A robotic mower must be dead before anyone reaches underneath, so the owner pulls out a key. We want the key itself. It carries a glued magnet, 8 mm across and 3 mm high, which a sensor reads through the floor of a blind recess.

Datum is the top of a round kerb, 19 mm across, that stands 3 mm above the control panel. The recess in it is 13.6 mm at the mouth, narrows by 1° a side and is 6.5 mm deep. The magnet should sit within 1 mm of its floor. When the mower's lid is shut, a peg comes down to 15.3 mm above the kerb on the same axis and has to stop the key shaking out. A keypad begins 20 mm from the axis.

Wet fingers, gloves, sun and rain. 8,000 a year.

Sun and a colour that must last point to ASA, moulded in red.

The plug is 13.3 mm across and 6 mm long, with the recess's own 1° taper. That leaves 0.3 mm in diameter, so it drops in without sticking. The magnet's seat is open at the plug's end and 3.4 mm deep, 0.4 mm more than the magnet, which therefore lies 0.9 mm above the recess floor, within the 1 mm. A narrower hole runs on above it, which cores out the thick middle.

Glue alone isn't enough to hold the magnet. With nothing else, a bond that lets go leaves the magnet behind in the recess when the key is pulled, and the sensor can still see a key: the mower is then live with someone's hands underneath. So after gluing, the plug's rim is staked hot over the magnet's edge at three places, by 0.5 mm. That is what the extra 0.4 mm of seat is for: a seat of 3 mm ends flush with the magnet and leaves no rim to fold over it. The model shows the key as it is moulded, before staking, so that the magnet can go in.

The head is a disc 24 mm across. It overhangs the kerb by 2.5 mm all round, so rain drips outside the recess. On it stands a flat grip, 20 mm wide and about 3 mm thick, that gloved fingers can pinch. Its top is 14.5 mm above the kerb. The lid's peg then leaves 0.8 mm, far less than the 6 mm the plug must rise to come out.

The model, in build123d:

```python
"""Safety key. From the kerb that it caps."""

import math
from build123d import *

DRAFT = 1.5


def oblong(x0, x1, y0, y1, r):
    return [(x0, y0, r), (x1, y0, r), (x1, y1, r), (x0, y1, r)]


def slope(angle):
    return math.tan(math.radians(angle))


KEY_DEPTH = 6
KEY_H = 14.5
MAGNET_D = 8
MAGNET_H = 3
SEAT_H = MAGNET_H + 0.4  # leaves a rim to stake over the glued magnet at three places; drawn unstaked
ALONG_Y = Plane.XZ  # sketches in x and z


def outline(corners, inset=0.0, z=0.0):
    """A closed wire round corners (x, y, radius), set in by inset."""
    points = [Vector(x, y, z) for x, y, _ in corners]
    sense = math.copysign(1, sum(a.cross(b).Z for a, b in zip(points, points[1:] + points[:1])))
    turns = []
    for k, (_, _, r) in enumerate(corners):
        a, b = (points[k] - points[k - 1]).normalized(), (points[(k + 1) % len(points)] - points[k]).normalized()
        angle = math.atan2(a.cross(b).Z, a.dot(b))
        inward = Vector(-(a + b).Y, (a + b).X).normalized() * sense
        tip, way = points[k] + inward * (inset / math.cos(angle / 2)), math.copysign(1, angle) * sense
        r = max(r - way * inset, 0.3) if r else 0
        leg = r * math.tan(abs(angle) / 2)
        turns.append((tip - a * leg, tip + inward * (way * r * (1 / math.cos(angle / 2) - 1)), tip + b * leg))
    edges = []
    for (start, middle, end), (following, _, _) in zip(turns, turns[1:] + turns[:1]):
        if (end - start).length > 1e-6:
            edges.append(Edge.make_three_point_arc(start, middle, end))
        if (following - end).length > 1e-6:
            edges.append(Edge.make_line(end, following))
    return Wire(edges)


def tower(corners, *levels):
    """A solid through one outline at several levels (z, inset)."""
    return Solid.make_loft([outline(corners, inset, z) for z, inset in levels], ruled=True)


def rim_at(solid, z):
    """The edges that lie level at z."""
    return [e for e in solid.edges() if all(abs((e @ t).Z - z) < 1e-4 for t in (0, 0.5, 1))]


def drafted(corners, z0, z1, inset=0.0, draft=DRAFT, edge=0.0):
    """An outline at z0, drawn to z1 with draft; edge rounds its far end."""
    solid = tower(corners, (z0, inset), (z1, inset + abs(z1 - z0) * slope(draft)))
    return solid.fillet(edge, rim_at(solid, z1)) if edge else solid


def peg(d, z0, z1, at=(0, 0), draft=1.0):
    """A round boss or hole, d across at z0, that narrows toward z1."""
    place, height = Plane((at[0], at[1], z0), x_dir=(1, 0, 0), z_dir=(0, 0, z1 - z0)), abs(z1 - z0)
    return Solid.make_cone(d / 2, d / 2 - height * slope(draft), height, place) if draft else Solid.make_cylinder(d / 2, height, place)


def rod(d, z0, z1, at=(0, 0)):
    return peg(d, z0, z1, at, 0)


def across(wire, reach=400):
    """A profile in x and z, drawn right through the mower."""
    return Solid.extrude(Face(ALONG_Y.offset(-reach) * wire), (0, -2 * reach, 0))


def cut(*tools):
    add(list(tools), clean=False, mode=Mode.SUBTRACT)


def only(shape):
    return max(shape.solids(), key=lambda s: s.volume)


def magnet_seat(mouth, floor, at):
    """A seat for an 8 x 3 disc magnet, with play for glue, cored on to the floor."""
    way = math.copysign(1, floor - mouth)
    return rod(MAGNET_D + 0.2, mouth, mouth + way * SEAT_H, at).fuse(peg(MAGNET_D - 1.4, mouth + way * SEAT_H, floor, at, 0.6))


def lug(pivot, y0, y1, foot, x0, x1, r=4.5):
    """An upright plate from the level foot to r beyond the point (x, z), with its far corners rounded."""
    x, z = pivot
    end = z + math.copysign(r, z - foot)
    side = across(outline([(x0, foot, 0), (x1, foot, 0), (x1 - 0.5, end, r - 0.5), (x0 + 0.5, end, r - 0.5)]))
    return only(side & drafted(oblong(x0 - 5, x1 + 5, min(y0, y1), max(y0, y1), 0), end, foot, draft=-0.55))


foot = -KEY_DEPTH
with BuildPart() as key:
    add([peg(24, 0, 2.5), peg(13.3, 0, foot), lug((0, KEY_H - 4.5), -1.4, 1.4, 2, -10, 10)])
    cut(magnet_seat(foot, 0, (0, 0)))

result = key.part
```
